Needed: the small gear on a potentiometer that measures a valve's position. 3,000 a year, inside a sealed housing.

Heights are from the underside of the driving wheel's teeth, positions from the potentiometer's axis.
- Driving wheel: 45 teeth, module 1, 20°, 4 mm wide, axis 31.5 mm away. It must turn the potentiometer 2.5 times as far as itself.
- Potentiometer shaft: 6 mm, with a flat 1.5 mm from the axis toward +x, from height 0 to 7. Nothing on it holds a gear in place lengthwise.
- A circuit board lies above, its underside at 9.
- A torsion spring below takes up the gears' play. Its 0.5 mm wire end stands upright at (0.8, 6.6), reaches height 1.8, and pushes toward -x.

Torque is up to 52 N mm, when the potentiometer meets its end stop.

The ratio of 2.5 and the 31.5 mm centre distance both give 18 teeth of module 1. The teeth are thinned by 0.12 mm for running play, which the spring takes up anyway. They are 5 mm wide against the wheel's 4, so a wheel that sits slightly high keeps its full contact.

I mould it in PA6, as the load is tiny: 52 N mm at a 9 mm radius is under 6 N on the teeth.

The bore is D-shaped and 5.94 mm across for a 6 mm shaft, a light push fit. The flat carries the torque. A push fit may creep upward, so a 10 mm collar rises to 8.4 mm, leaving 0.6 mm under the board. If the gear climbs, it meets the board long before it leaves the shaft.

A 1 mm hole, 2.5 deep, takes the spring's end. It is offset so that the wire rests on its -x side.

CAD program (CadQuery, mm):

```python
"""Sensor pinion. The brief's height 0 is z = 45 here; x and y are as in the brief."""

import math
import cadquery as cq

DRAFT = 1
WHEEL_Z = 45
WHEEL_TOP = 50
BIAS_WIRE = 0.5
BIAS_R = 6.6
HOOK_R = 0.8
SENSOR_MODULE = 1
PINION_TEETH = 18
LOWER_Z = 54


def hole(d, z0, z1, at=(0, 0)):
    return cq.Workplane("XY", origin=(0, 0, z0)).center(*at).circle(d / 2).extrude(z1 - z0)


def gear(module, teeth, backlash, thickness):
    """Involute teeth of 20 degrees; one tooth points along +x."""
    pitch, pressure = module * teeth / 2, math.radians(20)
    base, root, tip = pitch * math.cos(pressure), pitch - 1.25 * module, pitch + module
    involute = lambda a: math.tan(a) - a
    half = lambda r: (math.pi * module / 2 - backlash) / (2 * pitch) + involute(pressure) - involute(math.acos(min(base / r, 1)))
    spot = lambda r, a: (r * math.cos(a), r * math.sin(a))
    start, step = max(base, root + 0.3 * module), 2 * math.pi / teeth
    foot = half(start) + 0.12 * module / root
    outline = cq.Workplane("XY").moveTo(*spot(root, -foot))
    for a in (k * step for k in range(teeth)):
        outline = (
            outline.lineTo(*spot(start, a - half(start)))
            .threePointArc(spot(pitch, a - half(pitch)), spot(tip, a - half(tip)))
            .threePointArc(spot(tip, a), spot(tip, a + half(tip)))
            .threePointArc(spot(pitch, a + half(pitch)), spot(start, a + half(start)))
            .lineTo(*spot(root, a + foot))
            .threePointArc(spot(root, a + step / 2), spot(root, a + step - foot))
        )
    return outline.close().extrude(thickness)


def flatted(d, flat, length):
    """A round bar with one flat, toward +x."""
    y = math.sqrt((d / 2) ** 2 - flat**2)
    return (
        cq.Workplane("XY")
        .moveTo(flat, y)
        .threePointArc((-d / 2, 0), (flat, -y))
        .close()
        .extrude(length)
    )


HOOK_X = HOOK_R + BIAS_WIRE / 2  # the spring's wire bears on the -x side of its hole

# under the board, this collar keeps it on its shaft
collar = (
    cq.Workplane("XY", origin=(0, 0, WHEEL_TOP))
    .circle(10 / 2)
    .extrude(LOWER_Z - 0.6 - WHEEL_TOP, taper=DRAFT)
)

pinion = (
    gear(SENSOR_MODULE, PINION_TEETH, 0.12, WHEEL_TOP - WHEEL_Z)
    .translate((0, 0, WHEEL_Z))
    .cut(flatted(5.94, 1.47, WHEEL_TOP))  # a light push fit; the flat drives it
    .union(collar)
    .cut(hole(6.4, WHEEL_TOP, LOWER_Z))
    .cut(hole(2 * BIAS_WIRE, WHEEL_Z, WHEEL_Z + 2.5, (HOOK_X, BIAS_R)))
)

result = pinion
```
